The folding side shelf of our cart hangs on two 6 mm pins at its front cheek, and the cheek is only 0.8 mm sheet. Design the piece that carries the pins. Datum: the centre of the lower pin.

- The upper pin is 46 mm above. Both have 10 mm heads, 2 thick, to be welded on.
- With the shelf loaded, 350 N pulls the upper pin away from the cart and pushes the lower one toward it. Both forces act 6 mm inboard of the cheek's inner face.
- The cheek reaches 11 mm toward the cart and 12 mm below the datum. The shelf's sheet is 63 mm above.
- From 10 mm outboard the cheek's lower edge slants up, to 10 mm above the datum at 34 mm outboard. Beyond that a hem stands inside the shelf's front wall, up to 22 mm above the datum.
- A cross rail under that sheet, 20 mm deep, has its near side 76 mm outboard. People will bump the shelf from the front.
- The shelf swings 95 degrees about the lower pin, and the cart's face is 13.8 mm from it.

Ten thousand a year, outdoors.

The pins try to twist out of the cheek. With a 2 mm plate each load acts 5 mm from its middle: 350 x 5 = 1,750 N·mm. Toward the cart only 3 mm of plate is left beside the head, so the outboard side takes it all. Over 16 mm of height there, 8 each way from the pin, that is 164 MPa, and S235 yields at 235. In the bare 0.8 mm cheek the same moment would make over 1,000.

So the plate is S235, 2 mm, blanked with one bend and spot welded flat on the cheek. A band 36 mm high runs out to the cross rail, and a 25 mm flange turns along the rail's side. A bump from the front then goes into the rail instead of bending the cheek.

Below the band the plate tapers to the lower pin, with 8 mm of metal beyond its centre. That corner is 11.3 mm from the pin, so it swings past the cart's face.

There are no holes: the pins' heads are welded on the flat. It is powder coated with the shelf, the pins masked.

The model, in CadQuery:

```python
"""Front pin plate, where it stands in the cart.

The origin is on the floor under the middle of the cart's top, with x away from the shelf, y to the back and z up.
The brief's datum, the lower pin, is at x = -384, z = 706.
"""

import cadquery as cq

PAN_T = 0.8
PLATE_T = 2
WIDTH, DEPTH, HEIGHT = 740, 480, 770
END = WIDTH / 2
BACK = DEPTH / 2
RAIL_W = 24
CHEEK = 48
HINGE_X = -END - 14
HINGE_Z = 706
PIN_MARGIN, PIN_PLATE_H, PIN_PLATE_FLANGE = 8, 36, 25
TRIM_X = -448
WING_RAIL_X = TRIM_X - RAIL_W


def make_front_pin_plate():  # stiffens the cheek, and leads a push from the front into the rail
    t, cheek, rail = PLATE_T, -BACK + PAN_T, WING_RAIL_X + RAIL_W / 2
    root, low, top = HINGE_X + PIN_MARGIN, HINGE_Z - PIN_MARGIN, HEIGHT - 3
    angle = (
        cq.Workplane("XY", origin=(0, 0, top - PIN_PLATE_H))
        .moveTo(root, cheek)
        .lineTo(rail + 2 * t, cheek)
        .tangentArcPoint((rail, cheek + 2 * t), relative=False)
        .lineTo(rail, cheek + PIN_PLATE_FLANGE)
        .lineTo(rail + t, cheek + PIN_PLATE_FLANGE)
        .lineTo(rail + t, cheek + 2 * t)
        .tangentArcPoint((rail + 2 * t, cheek + t), relative=False)
        .lineTo(root, cheek + t)
        .close()
        .extrude(PIN_PLATE_H)
    )
    web = (
        cq.Workplane("XZ", origin=(0, cheek, 0))
        .polyline([(root, top), (-END - CHEEK, top - PIN_PLATE_H), (HINGE_X - PIN_MARGIN, low), (root, low)])
        .close()
        .extrude(-t)
    )
    return angle.union(web)


result = make_front_pin_plate()
```
